Behind a toy's missile drum sits a small worm gearbox, split through its motor's axis; this lid is the half toward the drum. From the output axis in the split plane, gear pins of 2.5 mm stand at (0, −18.64) and (15.44, −21.92), reaching 10 up, with gears up to 4 and 1.6; the motor, 20.1 by 15.1 with 6.1 mm bosses, lies along x = 28.04 from y = −8.6 to 16.4, and the output's 22 mm plate ends at 6, followed by a 16.6 mm journal with 1 degree of taper. The case is held at (−22, −21) and (−22, 18), by 2.9 mm screws that pass through the lid too, and has a boss for the lid's own screw at (47.3, −6). The drum, 67 across, turns on the output axis with its nearest parts 12.6 up; its three catches, 22.8 to 25.7 up, stand out to radius 36, and each must be pushed in by 1.9 against 2.3 N as it passes the bearing of −40 degrees. 200,000 a year, greased, indoors.

Acetal lets the lid be its own bearing, so I mould it without bushes. The output's journal runs in a hole with 0.3 play and the same 1 degree of taper. The gear pins run in bores that are 2.62 mm at the closed end; draft opens them to 2.75 mm at the mouth for the pin at x = 0, and to 2.80 for the other. Bosses stop 0.3 short of each gear and of the output's plate, which sets the end play.

The lid is 11.8 high with 1.8 mm walls, which leaves 0.8 to the turning drum. Ribs hold the motor by its flats and at both ends. Three ears carry tapered spigots that line the lid up with the case.

The cam that trips the catches is moulded on, so it needs no part or fixing of its own. It stands 13.4 above the lid. Its crest lies at radius 34.1, which pushes a catch in from 36 by the 1.9 asked and clears the drum by 0.6. Ramps of about 15 degrees on both sides let the drum turn either way.

The model, in FreeCAD:

```python
"""Launcher gearbox lid."""

import math
import FreeCAD as App
import Part
from FreeCAD import Vector


def tan(degrees):
    return math.tan(math.radians(degrees))


def polar(radius, degrees, centre=(0, 0)):
    return centre[0] + radius * math.cos(math.radians(degrees)), centre[1] + radius * math.sin(math.radians(degrees))


def rect(x0, x1, y0, y1, r=0):
    return [(x0, y0, r), (x1, y0, r), (x1, y1, r), (x0, y1, r)]


DRAFT = 1
RIB_DRAFT = 0.6
BOX_COVE = 0.9
ROOT_R = 0.45
PLAY = 0.3
CLEAR = 3.2
SPIGOT_D, SPIGOT_H, SPIGOT_TAPER = 5.2, 1.2, 8  # tapered spigots on the lid's ears line it up with the case
FINE = 0.6
COARSE = 0.8
LIFT = 0.3  # profile shift of the loaded pinions, in modules
BOX_WALL = 1.8
EAR_T = 2.5
GEAR_PIN = 2.5
WORM_WHEEL = (30, 12)
MIDDLE = (40, 10)
CLUTCH_TEETH = 36
WORM_D = 7.2
MIDDLE_AT, WHEEL_BEARING = (0, -COARSE * ((CLUTCH_TEETH + MIDDLE[1]) / 2 + LIFT)), -12
WHEEL_AT = polar(FINE * ((MIDDLE[0] + WORM_WHEEL[1]) / 2 + LIFT), WHEEL_BEARING, MIDDLE_AT)
WORM_X = WHEEL_AT[0] + (FINE * WORM_WHEEL[0] + WORM_D) / 2
WORM_MOTOR_Y = -8.6
WORM_BOX, WORM_BOX_H = [(-18, -34, 9), (43, -34, 4), (43, 24.1, 4), (12, 24.1, 3), (8, 17.6, 3), (-18, 17.6, 5)], 11.8
WORM_EARS, WORM_CLOSER = [(-22, -21), (-22, 18)], (47.3, -6)
CLUTCH_Z = 4
JOURNAL_D = 16.6
MOTOR_130 = (20.1, 15.1, 25, 5, 3, 9, 6.1, 1.6)
LAUNCH_BOX_OUT = -23.2
BREECH = (2.7, 4.7)
CATCH_OUT = 36
CAM_BEARING, CAM_SPAN, CAM_LIFT = -40, 16, 1.9  # a ramp of 15 degrees to each side
CAM = [(*polar(CATCH_OUT + out, CAM_BEARING + a), r) for out, a, r in ((0.5, -CAM_SPAN, 0), (-CAM_LIFT, -1.5, 0), (-CAM_LIFT, 1.5, 0), (0.5, CAM_SPAN, 0), (2, CAM_SPAN, 0), (2, 0, 20), (2, -CAM_SPAN, 0))]


def outline(corners, inset=0, z=0):
    """A closed wire through corners (x, y, radius), moved inward by inset."""
    points = [Vector(x, y, z) for x, y, _ in corners]
    hand = math.copysign(1, sum(a.cross(b).z for a, b in zip(points, points[1:] + points[:1])))
    bends = []
    for k, point in enumerate(points):
        come = (point - points[k - 1]).normalize()
        go = (points[(k + 1) % len(points)] - point).normalize()
        turn = math.atan2(come.cross(go).z, come.dot(go))
        left = Vector(0, 0, 1).cross(come + go).normalize()
        corner = point + left * (hand * inset / math.cos(turn / 2))
        r = corners[k][2] and max(corners[k][2] - inset * hand * math.copysign(1, turn), 0.3)
        reach = r * abs(math.tan(turn / 2))
        bends.append((corner - come * reach, corner + left * math.copysign(r / math.cos(turn / 2) - r, turn), corner + go * reach))
    edges = []
    for bend, after in zip(bends, bends[1:] + bends[:1]):
        if (bend[0] - bend[2]).Length > 1e-6:
            edges.append(Part.Arc(*bend).toShape())
        edges.append(Part.LineSegment(bend[2], after[0]).toShape())
    return Part.Wire(edges)


def at_height(edges, z):
    return [e for e in edges if all(abs(p.z - z) < 0.01 for p in [e.CenterOfMass] + [v.Point for v in e.Vertexes])]


def block(corners, z0, z1, inset=0, draft=DRAFT, edge=0):
    """The outline at z0, drawn to z1 and narrowing by the draft; edge rounds the far end."""
    solid = Part.makeLoft([outline(corners, inset, z0), outline(corners, inset + abs(z1 - z0) * tan(draft), z1)], True, True)
    return solid.makeFillet(edge, at_height(solid.Edges, z1)) if edge > 0 else solid


def peg(d, z0, z1, at=(0, 0), draft=0):
    """Round, d across at z0, narrowing toward z1 by the draft (widening if that is negative)."""
    base, way, h = Vector(at[0], at[1], z0), Vector(0, 0, z1 - z0), abs(z1 - z0)
    return Part.makeCone(d / 2, d / 2 - h * tan(draft), h, base, way) if draft else Part.makeCylinder(d / 2, h, base, way)


def rod(d, start, end):
    way = Vector(*end) - Vector(*start)
    return Part.makeCylinder(d / 2, way.Length, Vector(*start), way)


def rib(x0, x1, y0, y1, tip, root):
    """A wall of these sizes at its free edge, thickening toward its root."""
    return block(rect(x0, x1, y0, y1), tip, root, draft=-RIB_DRAFT)


def posts(spots, tip, root, d):
    return [peg(d, tip, root, at, -RIB_DRAFT) for at in spots]


def holes(spots, z0, z1, d):
    return [peg(d, z0, z1, at) for at in spots]


def spigots(spots):
    """On the ears of a gearbox's lid."""
    return [peg(SPIGOT_D, 0, -SPIGOT_H, at, SPIGOT_TAPER) for at in spots]


def ears(spots, body):
    """Flat lugs in the parting, each reaching in to the case's wall."""
    solids = []
    for at in spots:
        near = body.distToShape(Part.Vertex(at[0], at[1], 0))[1][0][0]
        reach = (near - Vector(at[0], at[1], 0)).Length + 1.2
        turn = math.degrees(math.atan2(near.y - at[1], near.x - at[0]))
        lug = block([(-4, -4, 3.9), (reach, -4, 0), (reach, 4, 0), (-4, 4, 3.9)], 0, EAR_T)
        lug.Placement = App.Placement(Vector(at[0], at[1], 0), App.Rotation(Vector(0, 0, 1), turn))
        solids.append(lug)
    return solids


def terminal_slots(motor, y):
    """Room for a motor's rear bearing and terminals; the can's end lies at y."""
    d, boss = motor[0], motor[6]
    return [rod(width, (WORM_X + x, y - 0.5, 0), (WORM_X + x, y + 4, 0)) for width, x in ((boss + 0.15, 0), (3.4, d * 0.33), (3.4, -d * 0.33))]


def worm_box_seats(motor):
    """Notches in the parting, for the motor's bearings, terminals and leads."""
    end = WORM_MOTOR_Y + motor[2]
    leads = terminal_slots(motor, WORM_BOX[2][1] - 3)[1:]
    return [rod(motor[6] + 0.1, (WORM_X, WORM_MOTOR_Y - 3, 0), (WORM_X, WORM_MOTOR_Y + 1, 0)), *terminal_slots(motor, end), *leads]


def worm_box(motor):
    """A half of the worm gearbox, lying on its parting."""
    d, flats, length = motor[:3]
    inner, floor, end = WORM_BOX_H - BOX_WALL, WORM_BOX_H - 1, WORM_MOTOR_Y + length
    form, lugs = block(WORM_BOX, 0, WORM_BOX_H, edge=BOX_WALL + BOX_COVE), [*WORM_EARS, WORM_CLOSER]
    hubs = ((WHEEL_AT, 1.9), (MIDDLE_AT, 4.3))

    half = form.fuse([*ears(lugs, form), *spigots(lugs)]).removeSplitter()
    half = half.cut(block(WORM_BOX, 0, inner, BOX_WALL)).removeSplitter()
    half = half.fuse([
        rib(WORM_X - 9, 42, WORM_MOTOR_Y - 1.9, WORM_MOTOR_Y - 0.15, 0, floor),
        rib(WORM_X - 11, 42, end + 0.15, end + 1.9, 0, floor),
        *(peg(5.6, z, floor, at, -RIB_DRAFT) for at, z in hubs),
        peg(20.4, CLUTCH_Z + 2.3, floor, draft=-RIB_DRAFT),
    ]).removeSplitter()
    half = half.makeFillet(BOX_COVE, at_height(half.Edges, inner))

    # the two ribs that hold the motor's flat side
    half = half.fuse([rib(WORM_X + x - 0.8, WORM_X + x + 0.8, WORM_MOTOR_Y + 3, end - 7, flats / 2 + 0.03, floor) for x in (-d / 5, d / 5)]).removeSplitter()
    roots = [e for e in at_height(half.Edges, inner)
             if abs(e.CenterOfMass.x - WORM_X) < d / 5 + 1.5 and WORM_MOTOR_Y + 2 < e.CenterOfMass.y < end - 6]
    half = half.makeFillet(ROOT_R, roots)

    half = half.cut([*worm_box_seats(motor), *posts([at for at, _ in hubs], 10.3, 0, GEAR_PIN + 0.12), *holes(WORM_EARS, -2, 4, CLEAR)])
    half = half.cut([peg(JOURNAL_D + PLAY, CLUTCH_Z + 2, WORM_BOX_H + 1, draft=DRAFT), peg(CLEAR, -2, 4, WORM_CLOSER)])
    return half.removeSplitter()


lid = worm_box(MOTOR_130)
lid = lid.fuse(block(CAM, BREECH[0] - 0.7 - LAUNCH_BOX_OUT, WORM_BOX_H - 1, draft=-RIB_DRAFT))  # the cam that trips the catches

result = lid.removeSplitter()
Part.show(result)
```
